- Drives a hand winch's pinion and carries its load brake. Datum: the winch's middle plane; plus is toward the crank.
- Runs in two flanged bushes, bore 14 mm, outer faces at +46 and -46 mm. It goes in from the crank side and must not slide out.
- Pinion: bore 14 mm, held by a 5 mm cross pin at +18.5.
- Brake stack, clamped from +52.5 to +61.5: a ratchet wheel, bore 20.4, between two 2 mm friction discs, bore 21. They need a seat on the inner side and must turn freely when slack.
- Crank hub: tapped M14 x 2, 21 mm long, with a recess 20.5 mm across and 6 mm deep facing the stack. It must back off 1 mm, no more, against a washer held by an M6 screw.
- Torque: 40 Nm. Damp and salty.
- 600 a year.

Seat, journal and thread must share one axis, or the brake clamps on one side only. So the shaft is turned in one piece from 42CrMo4 bar, bought hardened and tempered.

- **Journal:** just under 14 mm, for both bushes and the pinion. The 5 mm cross hole leaves about 370 mm³ in torsion, so 40 Nm gives 108 MPa of shear there, before the bending from the gear.
- **Flange:** 44 mm across and 6 mm thick. Its outer face, at +52.5, is the brake's seat. Its back clears the bush by 0.5 mm and stops the shaft going further in.
- **Spigot:** 20 mm across, to centre discs and ratchet wheel. It ends 0.5 mm beyond the stack, inside the hub's recess, so it never holds the hub off the discs.
- **Crank end:** M14 x 2 thread up to +83.5, which is 1 mm past the clamped hub, then a tapped M6 hole for the stop screw.
- **Far end:** a groove at -47, 12 mm across, for a clip.
- **Finish:** zinc plated, since bare 42CrMo4 rusts in salty air. The journal and the M14 thread are greased.

CAD program (CadQuery, mm):

```python
"""Pinion shaft. Its flange is the brake's seat; the crank hub runs on its M14 thread."""

import cadquery as cq

WINCH_HALF = 44
SHAFT_D = 14
PINION_OUT = 37.5
PINION_PIN = 19
SPRING_PIN = 5
BRAKE_OUT, BRAKE_D, SPIGOT_D, DISC_T, RATCHET_T, HUB_L, BRAKE_PLAY = 52.5, 44, 20, 2, 5, 21, 1
HUB_OUT = BRAKE_OUT + 2 * DISC_T + RATCHET_T
SHAFT_BACK = 52
SHAFT_END = HUB_OUT + HUB_L + BRAKE_PLAY
SPIGOT_END = HUB_OUT + 0.5
SHAFT_GROOVE = (12, 1.4, WINCH_HALF + 3)  # diameter, width, place; its clip shuts the far bush in
SHAFT_TAP = (6, 20)  # M6, depth

r, back, spigot, (root, width, z) = SHAFT_D / 2 - 0.03, WINCH_HALF + 2.5, SPIGOT_END, SHAFT_GROOVE
part = (
    cq.Workplane("XZ")
    .polyline([
        (0, -SHAFT_BACK), (r - 1, -SHAFT_BACK), (r, 1 - SHAFT_BACK),
        (r, -z - width), (root / 2, -z - width), (root / 2, -z), (r, -z),
        (r, back), (BRAKE_D / 2, back), (BRAKE_D / 2, BRAKE_OUT),
        (SPIGOT_D / 2, BRAKE_OUT), (SPIGOT_D / 2, spigot), (SHAFT_D / 2, spigot),
        (SHAFT_D / 2, SHAFT_END - 1.3), (SHAFT_D / 2 - 1.3, SHAFT_END), (0, SHAFT_END),
    ])
    .close()
    .revolve(360, (0, 0, 0), (0, 1, 0))
)

# inner corners at the flange and the spigot: (radius, height)
corners = [(r, back), (SPIGOT_D / 2, BRAKE_OUT), (SHAFT_D / 2, spigot)]
part = (
    part.edges("%CIRCLE")
    .filter(lambda e: any(abs(e.radius() - cr) < 0.01 and abs(e.Center().z - cz) < 0.01 for cr, cz in corners))
    .fillet(0.5)
)

spring_pin = (
    cq.Workplane("YZ", origin=(0, 0, PINION_OUT - PINION_PIN))
    .circle(SPRING_PIN / 2)
    .extrude(SHAFT_D / 2, both=True)
)
tap = cq.Workplane("XY", origin=(0, 0, SHAFT_END)).circle(SHAFT_TAP[0] / 2).extrude(-SHAFT_TAP[1])

result = part.cut(spring_pin).cut(tap)
```
